An emergency stop gets struck with a fist. Ours, and a reset button beside it, come up through a plastic dash that must not take the blow, so they need a support of their own: 60 a year.

Heights are from the steel roof under the dash, y from the front face of the wall that carries the roof, positive toward the load. The stop button's seat lies 130 mm up at y = 13. The reset button is 70 mm to its right on the same plane, which leans 15° toward the rider. The dash's inner face runs parallel, 0.5 mm above the seats.

Both buttons need 22.5 mm holes in a panel of at most 6 mm. They are fixed by ring nuts from below, and their plugs must stay within reach. Reckon with 500 N on the stop button.

The blow should go into the roof where the wall stands under it. A bridge does that: a strip of 5 mm S235, 60 wide, laser-cut and bent twice into a U 180 mm long, then welded to the roof. Five millimetres are within the buttons' limit of 6.

Square to the seat plane, the legs would come down behind the wall. Below the bends they are therefore cut to slant toward the rider, 22 to 23° off square, and their ends are cut aslant to stand flat on the roof. Each foot runs from y = −25 to 32 and so straddles the wall's line.

The stop button sits about 52 mm from the nearer leg. Taken as a simple beam, the top sees 500 x 52 x 123 / 175 = 18,300 N mm. Across the hole 37.5 mm of width remain, which gives about 117 MPa.

Both long sides stay open, so the ring nuts and plugs can be reached before the dash goes on.

CAD program (CadQuery, mm):

```python
"""Button bracket. Stands on the roof, over the station wall, and carries the stop and reset buttons just under the dash. The stop button's seat is its origin, and z stands square to the seats, 15 degrees from plumb toward the rider."""

import math
import cadquery as cq

RIGHT = (1, 0, 0)
ROOF_Z = 885
SEAM_Y = 715
BUTTON_HOLE = 22.5
FORM_T = 2.5
DASH_STOP_X = -190
RESET_X = -120
DASH_OUT = 65
DASH_H, DASH_DEPTH, DASH_SLOPE = 150, 110, 15
BRIDGE_W = 60
BRIDGE_T = 5
BRIDGE_END = 55
BRIDGE_FOOT = (615, 672)
BRIDGE_GAP = 0.5


def sin(degrees):
    return math.sin(math.radians(degrees))


def cos(degrees):
    return math.cos(math.radians(degrees))


DASH = cq.Plane(
    origin=(DASH_STOP_X, SEAM_Y - DASH_OUT * cos(DASH_SLOPE), ROOF_Z + DASH_H - DASH_OUT * sin(DASH_SLOPE)),
    xDir=RIGHT,
    normal=(0, -sin(DASH_SLOPE), cos(DASH_SLOPE)),
)
DASH_STOP = cq.Workplane(DASH).workplane(offset=-FORM_T - BRIDGE_GAP).plane

pitch, half = RESET_X - DASH_STOP_X, BRIDGE_W / 2
length = pitch + 2 * BRIDGE_END
front, back = (DASH_STOP.toLocalCoords(cq.Vector(0, y, ROOF_Z)).toTuple()[1:] for y in BRIDGE_FOOT)

inside = (
    cq.Workplane("XY")
    .box(length - 2 * BRIDGE_T, 2 * DASH_DEPTH, DASH_H, centered=(True, True, False))
    .edges("|Y and >Z")
    .fillet(BRIDGE_T)
    .translate((pitch / 2, 0, -BRIDGE_T - DASH_H))
)

bracket = (
    cq.Workplane("YZ", origin=(-BRIDGE_END, 0, 0))
    .polyline([(half, 0), (-half, 0), (-half, -4 * BRIDGE_T), front, back, (half, -4 * BRIDGE_T)])
    .close()
    .extrude(length)
    .edges("|Y and >Z")
    .fillet(2 * BRIDGE_T)
    .cut(inside)
    .copyWorkplane(cq.Workplane("XY"))
    .pushPoints([(0, 0), (pitch, 0)])
    .hole(BUTTON_HOLE)
)

result = bracket
```
